The hand lever of a flooring guillotine telescopes, and this is its sliding member. Distances are in mm from the mouth of the outer tube.

- Outer tube: bore 19.4 wide x 25.75 high, free for 410 inward.
- A spring-loaded 5 mm pin enters from above, 54 inside the mouth. It must lock the lever pushed in and drawn out by 300.
- Pushed in, a two-part grip 129 long starts 12 outside the mouth. Its 8 mm bosses cross the member 40 and 109 from the grip's front.
- A split ring, 25 mm in mean diameter and of 1.6 wire, hangs through the member between mouth and grip. A chain pulls it with about 15 N.
- Load: 400 N down at mid-grip, which is 376 outside the mouth when drawn out.
- It should slide by hand after years of grit and damp.
- Yearly need: 4,000.

Drawn out, the member bends most at the mouth: 400 N x 376 mm = 150 Nm. A 19.05 x 25.4 mm tube in 6061-T6 with 2.5 mm walls sees about 133 MPa there, roughly half its yield. It has 0.35 mm of play in the bore each way.

The length is 542 mm. Pushed in, 409 mm lies inside; drawn out, 109 mm remains, and the couple over that overlap puts about 1.4 kN on the inner end.

The pin's two holes are 5.2 mm, 300 mm apart, and go through the upper wall only, so the lower wall stays whole. The grip's bosses get 8.3 mm holes through both sides. The ring's 5 mm hole sits 6.5 mm below the axis, midway between mouth and grip.

The tube is sawn and drilled, then hard anodised 25 µm thick, since it slides on aluminium in grit.

CAD program (CadQuery, mm):

```python
"""Inner tube, pushed in.

x runs outward from the lever's pivot, so the outer tube's mouth lies at x = 544; z points up from the tube's axis.
"""

import cadquery as cq

INNER_W, INNER_H, INNER_WALL, INNER_R, INNER_U, INNER_L, REACH = 19.05, 25.4, 2.5, 4, 135, 542, 300
PIN_US = (56, 490)  # the second pin locks this tube; the first holds the outer tube to the lever's root
PIN_HOLE = 5.2
GRIP_U = 556
GRIP_SCREWS = (40, 109)
GRIP_HOLE = 8.3
RING_U = 550
RING_V = -6.5
RING_HOLE = 5


def tube(start, length, w, h, wall, r):
    section = cq.Workplane("YZ", origin=(start, 0, 0))
    outer = section.rect(w, h).extrude(length).edges("|X").fillet(r)
    inner = section.rect(w - 2 * wall, h - 2 * wall).extrude(length).edges("|X").fillet(r - wall)
    return outer.cut(inner)


pin_holes = (
    cq.Workplane("XY")
    .pushPoints([(u, 0) for u in (PIN_US[1], PIN_US[1] - REACH)])
    .circle(PIN_HOLE / 2)
    .extrude(INNER_H)
)
grip_holes = (
    cq.Workplane("XZ")
    .pushPoints([(GRIP_U + u, 0) for u in GRIP_SCREWS])
    .circle(GRIP_HOLE / 2)
    .extrude(INNER_W, both=True)
)
ring_hole = (
    cq.Workplane("XZ")
    .center(RING_U, RING_V)
    .circle(RING_HOLE / 2)
    .extrude(INNER_W, both=True)
)

result = (
    tube(INNER_U, INNER_L, INNER_W, INNER_H, INNER_WALL, INNER_R)
    .cut(pin_holes)
    .cut(grip_holes)
    .cut(ring_hole)
)
```
